Please design the segment that grips the flanges in a V-band exhaust clamp. Three identical ones sit inside a 22 × 1 mm stainless band and are joined to it for good, so we need 150,000 a year.

The flange rims are 146 mm across, with backs sloped for a 40 degree groove at least 7 mm deep. Measured from the ring's axis, the groove's bottom is at 75.5 mm with the clamp slack and about 74.5 mm when tight.

The ring bends only at the two gaps between segments, 12 degrees at each, and must then pass over the rims. Tightening closes the third gap, the opening, by up to 9 mm at the band.

Band tension is 4.7 kN, occasionally 6.8 kN. On one segment two cross pins, some 40 mm apart, also press on the back with about 2.5 kN each, or 3.6 kN at the higher tension, and the bolt's round head beds between them. Service is at 350 °C in road salt. The three together may weigh 160 g.

A hat section gives the groove its two 20 degree flanks from one strip, with feet that stiffen the edges. The groove is 7.5 mm deep.

Each segment spans 114 degrees. Three of them with two 4 degree gaps leave a 10 degree opening, 13.4 mm at the back, so 9 mm of closing still leaves about 4 mm. With 12 degrees at each gap the feet pass 148 mm.

The sheet is 1.5 mm quarter-hard 301. Three weigh about 144 g; in 2 mm they would weigh about 190 g and break the limit. Cold, the apex can carry 515 × 1.5² / 4 = 290 N mm per mm; at 350 °C the strip keeps about four fifths of its yield, which leaves about 230. I estimate up to 190 in normal use, which it bears, and 275 at 6.8 kN, which would bend the hot apex open. Before the part is made, the sheet must change to half-hard 301 (yield 760 MPa) of the same 1.5 mm, with the bends across the grain: hot, that carries about 0.8 × 760 × 1.5² / 4 = 340. The harder strip needs a trial pressing, and the overload still needs a test, done hot.

The strip is pressed to shape. Inside radii of one thickness suit the quarter-hard temper, and the open legs release from the die. The 4.9 mm flat on the back takes a 4.5 mm spot weld.

The part in CadQuery (millimetres):

```python
"""Retainer. An arc of hat section about z, its middle on +x."""

from math import radians, tan
import cadquery as cq

GROOVE_R, GROOVE_DEPTH, GROOVE_ANGLE, APEX_W = 75.5, 7.5, 40, 7
RETAINER_T, RETAINER_W, RETAINER_BEND = 1.5, 19, 1.5
RETAINER_SPAN = 114
span = RETAINER_SPAN
width = RETAINER_W

apex_r, foot_r = GROOVE_R, GROOVE_R - GROOVE_DEPTH
apex = APEX_W / 2
foot = apex + GROOVE_DEPTH * tan(radians(GROOVE_ANGLE / 2))
miter = RETAINER_T * tan(radians(45 - GROOVE_ANGLE / 4))

inner = [(apex_r, apex), (foot_r, foot), (foot_r, width / 2)]
outer = [
    (apex_r + RETAINER_T, apex + miter),
    (foot_r + RETAINER_T, foot + miter),
    (foot_r + RETAINER_T, width / 2),
]
side = inner + outer[::-1]


def bend_at(*radii):
    """Picks the arcs of these radii that lie between the rims."""
    return lambda e: (
        e.geomType() == "CIRCLE"
        and abs(e.Center().z) < width / 2 - 0.1
        and any(abs(e.radius() - r) < 1e-3 for r in radii)
    )


retainer = (
    cq.Workplane("XZ")
    .polyline(side + [(r, -z) for r, z in side[::-1]])
    .close()
    .revolve(span, (0, 0), (0, 1))
    .rotate((0, 0, 0), (0, 0, 1), -span / 2)
)

# inside of the bends, then outside
retainer = retainer.edges().filter(bend_at(apex_r, foot_r + RETAINER_T)).fillet(RETAINER_BEND)
retainer = retainer.edges().filter(bend_at(apex_r + RETAINER_T, foot_r)).fillet(RETAINER_BEND + RETAINER_T)

result = retainer
```
